- Hinge pin for a small float on a pool cleaner; 100,000 a year, fitted once and never removed.
- Measured from the middle of the hinge:
  - The barrel reaches 9 mm each way; its bore is 4.9 mm at the middle and slightly wider at the ends.
  - The float's two ears run from 9.3 to 13.1 mm each way.
  - The near ear has a 4.8 mm hole with a 6.8 mm counterbore 1.2 mm deep. The far ear's hole is 4 mm.
- The float swings about 95° and must stay free. The pin must not work out under constant shaking.
- A sideways knock on the float puts 50 N across the pin at each ear.
- It lives in chlorinated water and sun, among plastic parts, and nothing may rust or scratch a liner.

A stainless pin would do, but it needs a clip and costs more than a moulded one. This pin is solid ASA, which is stiffer than PP or HDPE and can be formed with heat. Acetal is a little stiffer still, but chlorinated water and sun attack it.

The shank is 4.6 mm, 0.3 mm under the barrel's bore, so the float swings freely. Its head, 6.6 x 1.2 mm, sinks into the near ear. Just inside the barrel's far end the shank steps down to 3.8 mm to pass the far ear. The second head, 7 mm across and 2 mm high, is staked over that ear from a plain stud about 6 mm long. It can't shake loose and its edge is rounded.

The weakest section is the step. With 50 N at the middle of the ear, 2.2 mm out, the bending stress is 50 x 2.2 / 5.4 mm³ = 20 MPa, well within what ASA bears.

It is injection moulded, parted along its axis.

CAD program (OpenSCAD, mm):

```openscad
// Float pin.

$fn = 96;

play = 0.3;
lead_in = 0.5;
barrel_half = 9;
ear_t = 3.8;
pin_d = 4.6;
pin_tip_d = 3.8;
pin_head = [6.6, 1.2];  // diameter, thickness
// the pin's second head, over the far ear
staked_d = 7;
staked_h = 2;
staked_r = 1.5;

ear_out = barrel_half + play + ear_t;

// The section of the float's pin, from its head to the outside of the far ear,
// as [position along the pin, radius].
function pin_shank() =
    let (
        r = pin_d / 2,
        tip = pin_tip_d / 2,
        top = -ear_out - 0.05,
        under_head = pin_head[1] - ear_out - 0.05
    )
    [
        [top, 0],
        [top, pin_head[0] / 2 - 0.3],
        [under_head, pin_head[0] / 2],
        [under_head, r],
        [barrel_half - lead_in, r],
        [barrel_half, tip],
        [ear_out, tip]
    ];

module float_pin() {
    r = staked_d / 2;
    end = ear_out + staked_h;
    steps = $fn / 4;

    // solid through both ears; its tip is heat-staked over the far one
    section = concat(
        pin_shank(),
        [[ear_out, r]],
        [for (i = [0 : steps])
            let (a = 90 - 90 * i / steps)
            [end - staked_r + staked_r * cos(a), r - staked_r + staked_r * sin(a)]],
        [[end, 0]]
    );

    rotate([0, 90, 0])
        rotate_extrude()
            polygon([for (p = section) [p[1], p[0]]]);
}

float_pin();
```
